The foremost member of a towed seabed vehicle is what hits the rocks. Its datum is its own middle, and it lies level across the vehicle. At 605 mm to each side a 50 mm lower rail runs aft from it, flaring 9° outward, and a 50 mm nose post rises, leaning back 25°. A third 50 mm runner meets it in the middle. All are stainless 316 and are notched for a 50 mm round bar. A 50 mm cap of the same steel, 3 mm thick, is welded on each end. A lamp bracket with a 50 mm round seat sits 120 mm to starboard. A snag can pull with 16 kN anywhere along it before the tow gear lets go. It works flooded at 2,000 m, and the posts above drain through it. One a year.

Midway between two runners is the worst place for a snag. As a beam over two spans of 605 mm, the bar bends there with about 0.203 × 16 kN × 605 mm = 1.97 kN m. On rigid supports a 50 × 8 tube comes to 204 MPa, right at the 205 MPa yield of stainless 316; a 6 mm wall would reach 240 MPa. The real supports give a little, so I expect up to 220 MPa. I accept that a full snag at that spot may leave a slight set, since the neighbours fix the diameter.

The bar runs through uncut and the others are notched to it, so no joint interrupts the section that bends. It is sawn 1,270 mm long, 30 mm past each post's axis, which leaves over 6 mm outboard for the post's weld. The rail flares, so its outboard side comes within 1 mm of the sawn end: the cap must be welded on first and its seam ground flush, and the rail's weld then runs over on to the cap.

Holes of 8 mm go through both walls under each post, along its lean, so that the post drains. Two more, 90 mm from the ends, drain the bar.

The model, in CadQuery:

```python
"""Lower nose bar. The origin is on its axis at the port post, 605 mm to port of its middle; x runs to starboard, y forward and z up."""

import cadquery as cq

PORT, STARBOARD = -1, 1
SIDES = (PORT, STARBOARD)
TUBE = 50  # tube diameters
NOSE_WALL = 8  # what meets a snag: the lower nose bar, nose posts and bow sill
OVERHANG = 30  # a capped end runs this far past its last joint
DRAIN, DRAIN_AT = 8, 90  # flood and drain holes through both walls, near the ends of each tube and under each post
TOP_Z = 1480  # top rails
NOSE_Z, NOSE_Y = 655, 605  # lower nose bar, at x = 0
NOSE_TOP_X, NOSE_TOP_Y = 380, 550


def rake(side):
    """The way of a raked nose post, in the bar's own frame."""
    return cq.Vector(side * (NOSE_TOP_Y - NOSE_Y), -NOSE_TOP_X, TOP_Z - NOSE_Z)


def weep(side):
    """Through the tube on which a post stands, so that both run dry."""
    foot = cq.Vector(NOSE_Y + side * NOSE_Y, 0, 0)
    return cq.Workplane(cq.Plane(origin=foot, normal=rake(side))).circle(DRAIN / 2).extrude(TUBE / 2 + 1, both=True)


start, end = -OVERHANG, 2 * NOSE_Y + OVERHANG

piece = (
    cq.Workplane("YZ", origin=(start, 0, 0))
    .circle(TUBE / 2)
    .circle(TUBE / 2 - NOSE_WALL)
    .extrude(end - start)
)

drains = (
    cq.Workplane("XY")
    .pushPoints([(start + DRAIN_AT, 0), (end - DRAIN_AT, 0)])
    .circle(DRAIN / 2)
    .extrude(TUBE / 2 + 1, both=True)
)
piece = piece.cut(drains)

for side in SIDES:
    piece = piece.cut(weep(side))

result = piece
```
